This shaft takes the torque of a worm gearbox to the track sprocket of a small robot: 100 N m at peak, reversing, at 100 rpm. From the belt's middle plane, going inboard, there are the sprocket's hub (25 mm keyed bore, from 22.5 mm outboard to 13 mm inboard), a 25 mm seal sleeve up to 23 mm, two bearings of 25 × 52 × 15 mm centred at 30.5 and 87.5 mm, and the gearbox's hollow shaft (25 mm keyed bore, from 103.5 to 195.5 mm), which must slide off inboard by hand. The belt pulls with 2.8 kN in its middle plane; hub, sleeve and outer bearing have to be clamped together from the outboard end, and 200 shafts are needed a year.

The belt's pull overhangs the outer bearing by 30.5 mm and bends the shaft once every turn, so fatigue decides the material: 42CrMo4, bought quenched and tempered. Beside the outer bearing the shaft is 24.4 mm thick and sees about 53 MPa of bending, with 35 MPa of torsion at peak.

- It is 187 mm long, turned end for end, with both bearing seats ground.
- A 31 mm shoulder between the bearings gives both inner rings a stop. Grooves 2 mm wide beside it let the grinding wheel run out.
- Hub and gearbox seats are 0.03 mm under 25 mm, so both slide on by hand.
- Closed keyways take 8 × 7 keys, 32 mm long in the hub and 45 mm in the gearbox.
- The outboard end stops 0.5 mm short of the hub's face. A washer on its M8 screw therefore presses on the hub, and clamps hub, sleeve and bearing against the shoulder.

CAD program (build123d, mm):

```python
"""Drive shaft. z runs outboard from the robot's middle; the belt's middle plane is at z = 355 (TRACK_Y)."""

from functools import cache
from build123d import *

EDGE = 0.5  # lead-in chamfer of turned pieces
PLATE = 5  # thickness of the sprocket's discs
PRESS = 0.02  # interference of the keys in their keyways; the bearing seats are half of it over 25 mm
CORE = {5: 4.2, 6: 5, 8: 6.8, 10: 8.5}
END_THREAD, END_THREAD_DEPTH, END_DRILL_DEPTH = 8, 16, 21  # in the ends of axles, pins and shafts
HULL_HALF = 260
TRACK_Y = 355
RELIEF_W, RELIEF_DEPTH = 2, 0.3  # beside ground shoulders
SPROCKET_GAP = 55
SPOOL_RECESS = (32, 10)
CUP_GAP = 2
SPOOL_HALF = SPROCKET_GAP / 2 + PLATE
DRIVE_BEARING = (25, 52, 15, 33.6)  # 6205-2RS C3
SHAFT_SEAT = DRIVE_BEARING[0] + PRESS / 2
HOUSING_OUT = TRACK_Y - 15
INNER_BEARING_Y, OUTER_BEARING_Y = HULL_HALF, HOUSING_OUT - 23
BEARING_STOP_Y = OUTER_BEARING_Y + DRIVE_BEARING[2]
CUP_FLOOR_Y = HOUSING_OUT + CUP_GAP
SHAFT_IN, SHAFT_STEP, SHAFT_SHOULDER, SHAFT_SLIP = 190, HULL_HALF - 4, 31, 0.03
SHAFT_OUT = TRACK_Y + SPOOL_HALF - SPOOL_RECESS[1] - 0.5
HUB_KEY = (8, 7, 32, 4, 3.3)
GEAR_KEY = (8, 7, 45, 4, 3.3)
HUB_KEY_Y, GEAR_KEY_Y = CUP_FLOOR_Y + HUB_KEY[2] / 2 + 0.5, SHAFT_IN + 28
GEAR_BORE = 25
DOWN = (Align.CENTER, Align.CENTER, Align.MAX)


def half_section(outside, inside=(), edge=EDGE):
    """Sketch of a turned piece from steps (diameter, z from, z to), with its outer corners chamfered."""
    inside = inside or [(0, outside[0][1], outside[-1][2])]
    corners = [Vector(d / 2, z) for d, *span in outside for z in span] + [Vector(d / 2, z) for d, *span in inside for z in span][::-1]
    points = []
    for a, b, c in zip(corners[-1:] + corners, corners, corners[1:] + corners[:1]):
        room = min((a - b).length, (c - b).length)
        if b.X > 0 and room > 2 * edge and (b - a).cross(c - b).Z > 0:
            points += [b + (a - b).normalized() * edge, b + (c - b).normalized() * edge]
        else:
            points.append(b)
    with BuildSketch(Plane.XZ) as section:
        Polygon(*[(p.X, p.Y) for p in points], align=None)
    return section.sketch


def band(inner, outer, z0, z1):
    """Sketch of a ring's section, for grooves and recesses."""
    return half_section([(outer, z0, z1)], [(inner, z0, z1)], edge=outer)


def tapped_hole(d=END_THREAD, depth=END_THREAD_DEPTH, drilled=END_DRILL_DEPTH):
    """The room of a blind tapped hole that goes down from z = 0."""
    with BuildPart() as room:
        Cylinder(d / 2, depth, align=DOWN)
        Cylinder(CORE[d] / 2, drilled, align=DOWN)
    return room.part


def keyway(key, shaft, z):
    """Sketch of a closed keyway's floor, on the +x side of a shaft along z."""
    with BuildSketch(Plane((shaft / 2 - key[3], 0, z), (0, 0, 1), (1, 0, 0))) as floor:
        SlotOverall(key[2], key[0] - PRESS)
    return floor.sketch


@cache
def make_drive_shaft():
    seat, shoulder = SHAFT_SEAT, INNER_BEARING_Y + DRIVE_BEARING[2]
    with BuildPart() as shaft:
        revolve(half_section([(GEAR_BORE - SHAFT_SLIP, SHAFT_IN, SHAFT_STEP), (seat, SHAFT_STEP, shoulder), (SHAFT_SHOULDER, shoulder, OUTER_BEARING_Y),
                              (seat, OUTER_BEARING_Y, BEARING_STOP_Y), (DRIVE_BEARING[0] - SHAFT_SLIP, BEARING_STOP_Y, SHAFT_OUT)]), Axis.Z)
        for z in (shoulder - RELIEF_W, OUTER_BEARING_Y):
            revolve(band(seat - 2 * RELIEF_DEPTH, SHAFT_SHOULDER, z, z + RELIEF_W), Axis.Z, mode=Mode.SUBTRACT)
        extrude(keyway(HUB_KEY, DRIVE_BEARING[0], HUB_KEY_Y), amount=seat, mode=Mode.SUBTRACT)
        extrude(keyway(GEAR_KEY, GEAR_BORE, GEAR_KEY_Y), amount=seat, mode=Mode.SUBTRACT)
        with Locations((0, 0, SHAFT_OUT)):
            add(tapped_hole(), mode=Mode.SUBTRACT)
    return shaft.part


result = make_drive_shaft()
```
